A 3D scanner measures by comparing two cameras, so each must keep its aim on the scanner's beam while a robot carries it about. One part should serve left and right. Datum: the beam's top face, with x across the camera's view from its axis.

- Camera axis: level, 28.5 mm above the beam.
- Camera: a 44 mm square body with M3 threads on a 34 mm square. Its lens mount, 31.9 mm across, reaches 14 mm forward from the body's face, and the lens needs the last 4 mm free.
- Beam: 3 mm dowels stand 4 mm out at x = -19 and -3 mm. M4 screws come up through it at x = -11 and 5 mm. On the other side of the scanner this pattern is turned by 180°.
- Headroom: 60 mm.
- Camera and lens weigh 0.33 kg and see stops of up to 5 g.
- Needed: 600 a year.

Aim matters more than strength here. Five g on 0.33 kg is only 16 N, so the section is chosen for stiffness: an upright block 50 mm wide, 52 high and 10 thick, milled from 6061. A folded sheet angle would be lighter, but its bend would set the camera's angle and could spring.

The 10 mm thickness also leaves the lens its 4 mm of free mount. The camera's mount passes a 32 mm bore, and four 3.4 mm holes take its screws from the front.

The underside has two M4 threads, 8 mm deep, and two 3.03 mm holes that slide over the dowels, so the camera returns to within about 0.1° of its aim after a repair and is then calibrated again. The threads lie between the lower camera screws, and their drill stops more than 2 mm under the bore. The front and back faces are alike, so the same bracket turned round fits the other side. Black anodising keeps stray light down.

The model, in build123d:

```python
"""Camera bracket."""

import math
from build123d import *

PITCH = {3: 0.5, 4: 0.7, 5: 0.8, 6: 1, 8: 1.25}  # ISO metric coarse
TAP_DRILL = {3: 2.5, 4: 3.3, 5: 4.2, 6: 5, 8: 6.8}
CLEARANCE = {3: 3.4, 4: 4.5, 5: 5.5, 6: 6.6, 8: 9}
DOWEL_PLAY = 0.03
SCAN_H = 80
SHELL_T = 1.5
BEAM_T = 10
BEAM_TOP = SHELL_T + BEAM_T
BRACKET_W, BRACKET_T, BRACKET_H, BRACKET_BORE = 50, 10, 52, 32
BRACKET_FEET, CAMERA_SCREWS = (-11, 5), 34
BRACKET_PINS = (-19, -3)
CAMERA_DOWEL_D = 3
CAMERA_DOWEL_OUT = 4
UP = (Align.CENTER, Align.CENTER, Align.MIN)
DOWN = (Align.CENTER, Align.CENTER, Align.MAX)


def corners(w, h, x=0, y=0):
    return [(x + i * w / 2, y + k * h / 2) for i, k in ((-1, -1), (1, -1), (1, 1), (-1, 1))]


def top(z):
    return Plane.XY.offset(z)


def holes(face, points, d, depth):
    """Holes at points of a plane; they go in against its normal, or along it if depth is negative."""
    with Locations(*[face.location * Pos(*p) for p in points]):
        Cylinder(d / 2, abs(depth), align=DOWN if depth > 0 else UP, mode=Mode.SUBTRACT)


def tapped(face, points, m, depth):
    """Blind threads, drilled three pitches deeper."""
    holes(face, points, m, depth)
    holes(face, points, TAP_DRILL[m], depth + math.copysign(3 * PITCH[m], depth))


def across(y):
    """The plane across the bracket at y, from the middle of its thickness; its sketch has x to the right and z up, and it faces the front."""
    return Plane.XZ.offset(-y)


CAMERA_HEIGHT = SCAN_H / 2 - BEAM_TOP

with BuildPart() as bracket:
    Box(BRACKET_W, BRACKET_T, BRACKET_H, align=UP)
    holes(across(-BRACKET_T / 2), [(0, CAMERA_HEIGHT)], BRACKET_BORE, BRACKET_T)
    holes(across(-BRACKET_T / 2), corners(CAMERA_SCREWS, CAMERA_SCREWS, y=CAMERA_HEIGHT), CLEARANCE[3], BRACKET_T)
    tapped(top(0), [(x, 0) for x in BRACKET_FEET], 4, -8)
    holes(top(0), [(x, 0) for x in BRACKET_PINS], CAMERA_DOWEL_D + DOWEL_PLAY, -CAMERA_DOWEL_OUT - 1)

result = bracket.part
```
